- Hangs a spray disc's motor under a drone's arm end and shields it.
- Datum: rotor axis at the pod's flat underside, z up, x outward along the arm, mm. The axis leans 3°, its top toward the frame, so the −x side of the holder's floor is the lower one.
- Pod: 2.9 mm tapping screws enter at y ±26.5; the motor's leads come through a 20 mm hole on the axis.
- Motor: 28 across, 36 long, face down at z −53.5, with a 10 mm pilot 2 deep and M3 threads at y ±9.5. Its 58 mm disc turns at z −71, up to 16,000 rpm.
- A thin 4.5 mm brass feed pipe runs down beside it at x −26, turns in under it from z −52 toward the disc, and is easily bent in handling.
- Pesticide mist, hosing, knocks from crops.
- 20,000 a year.

The motor needs a stiff holder that shelters it and pulls from a mould in one direction. A cup does that: open at the pod, closed at the motor's face. Glass-filled nylon gives it stiffness, with side walls of 1.7 to 2.2 mm.

It tapers from 43 mm across at the pod to 36 mm at the end, which is draft for the mould and strength where it bends most. The floor is 2.5 mm thick, with a 10.2 mm hole for the motor's pilot and two screw holes. Above the motor 17.5 mm stays free for the leads. A 2.4 mm hole at the floor's edge drains water. It lies at x −14.8, on the floor's low side, and goes 3.5 mm deep instead of 2.5, through the rounded inner corner, so 2 mm of it lies open beside the motor. At x 13.6, on the high side, the motor would cover all but a sliver 0.8 mm wide, and with the drone level about 1.6 mm of water would stay at the low side.

Two ears, 2.5 mm thick, reach out to the pod's screws. A pair of ribs runs down the outside with a 4.8 mm slot between them. The feed pipe lies in it, so a knock there meets the ribs first. They run down to z −61 and so flank the pipe's bend to its end at z −60.5; ribs 10 mm shorter would leave it unguarded. The disc's vanes reach up only to z −68, which leaves 7 mm between them. Below the cup the ribs run in under the floor to x −12.6, where they stand on its flat part. Their roots are rounded 1 mm.

The model, in build123d:

```python
"""Atomiser stalk. z = 0 lies on the rotor axis, 47 mm above the pod's underside."""

import math
from build123d import *

DRAFT = 0.6
WALL = 2.5
CORNER_R = 1
POD_FLOOR = -47
STALK_END = -103
STALK_R = (21.5, 18)
STALK_EAR = 26.5
SPINNER_D = 28
SPINNER_SCREWS = 9.5
PIPE_X = -26
UP, DOWN = (0, 0, 1), (0, 0, -1)


def tan(angle):
    return math.tan(math.radians(angle))


def frame(u0, u1, v0, v1):
    return [(u0, v0), (u1, v0), (u1, v1), (u0, v1)]


def outline(points, plane=Plane.XY, r=0, inset=0):
    """Sketch of a polygon, moved inward by inset. Corners take r, or the radius that stands third in their point."""
    if sum(a[0] * b[1] - b[0] * a[1] for a, b in zip(points, points[1:] + points[:1])) < 0:
        points = points[::-1]
    corners = []
    for a, b, c in zip(points[-1:] + points[:-1], points, points[1:] + points[:1]):
        come, go = Vector(b[0] - a[0], b[1] - a[1]).normalized(), Vector(c[0] - b[0], c[1] - b[1]).normalized()
        inward = Vector(-come.Y - go.Y, come.X + go.X) / (1 + come.dot(go))
        radius = b[2] if len(b) > 2 else r
        corners.append((Vector(b[0], b[1]) + inward * inset, radius and radius - math.copysign(1, come.cross(go).Z) * inset))
    with BuildSketch(plane) as sketch:
        Polygon(*[(p.X, p.Y) for p, _ in corners], align=None)
        for p, radius in corners:
            if radius > 0:
                fillet(sketch.vertices().sort_by_distance(p)[0], radius)
    return sketch.sketch


def level(z, way=1):
    """A level plane that looks up or down; one that looks down has its y reversed."""
    return Plane((0, 0, z), (1, 0, 0), (0, 0, way))


def pad(points, plane, depth, draft=0, r=0, inset=0, mode=Mode.ADD):
    """Feature: an outline drawn out from its plane, narrowing by the draft."""
    extrude(outline(points, plane, r, inset), amount=depth, taper=draft, mode=mode)


def turned(points, inset=0, mode=Mode.ADD):
    """Feature: a profile of (r, z) turned about z."""
    revolve(outline(points, Plane.XZ, inset=inset), Axis.Z, mode=mode)


def post(at, d, height, draft=0, way=UP, mode=Mode.ADD):
    """Feature: a round boss, d across at its root and narrowing by the draft."""
    plane, tip = Plane(at, z_dir=way), d / 2 - height * tan(draft)
    add(Solid.make_cone(d / 2, tip, height, plane) if draft else Solid.make_cylinder(d / 2, height, plane), mode=mode)


def hole(at, d, depth, draft=0, way=UP):
    """Feature: a hole, d across at its mouth."""
    post(at, d, depth, draft, way, Mode.SUBTRACT)


def blended(shell, features, r=CORNER_R):
    """A shell with bosses or ribs on it, rounded at their roots."""
    with BuildPart() as whole:
        add(shell)
        add(features)
        fillet(whole.edges(Select.NEW), r)
    return whole.part


def stalk_room():
    top, end = STALK_R
    return round_part([(0, STALK_END + WALL), (end - 2, STALK_END + WALL, 1), (end - 1.4, POD_FLOOR - 22), (top - 1.6, POD_FLOOR), (0, POD_FLOOR)])


def round_part(profile):
    with BuildPart() as body:
        turned(profile)
    return body.part


top, end = STALK_R
cup = round_part([(0, STALK_END), (end, STALK_END, 3), (end + 0.6, POD_FLOOR - 22), (top, POD_FLOOR - 4), (top + 0.1, POD_FLOOR), (0, POD_FLOOR)])
with BuildPart() as ribs:
    pad(frame(-5, 5, -STALK_EAR - 4.5, STALK_EAR + 4.5), level(POD_FLOOR, -1), WALL, 1, r=4.5)
    for side in (-1, 1):  # ribs that guard the feed pipe and its bend; they run in under the floor's flat part
        pad(frame(PIPE_X - 3.2, 6 - end, side * 3.7 - 1.3, side * 3.7 + 1.3), level(POD_FLOOR, -1), POD_FLOOR - STALK_END + 5, DRAFT)
with BuildPart() as stalk:
    add(blended(cup, ribs.part))
    add(stalk_room(), mode=Mode.SUBTRACT)
    hole((0, 0, STALK_END), 10.2, WALL)
    hole((-SPINNER_D / 2 - 0.8, 0, STALK_END - 1), 2.4, WALL + CORNER_R + 1)  # drain, on the low side and through the rounded corner
    for side in (-1, 1):
        hole((0, side * SPINNER_SCREWS, STALK_END), 3.4, WALL)
        hole((0, side * STALK_EAR, POD_FLOOR), 3.4, WALL, way=DOWN)

result = stalk.part
```
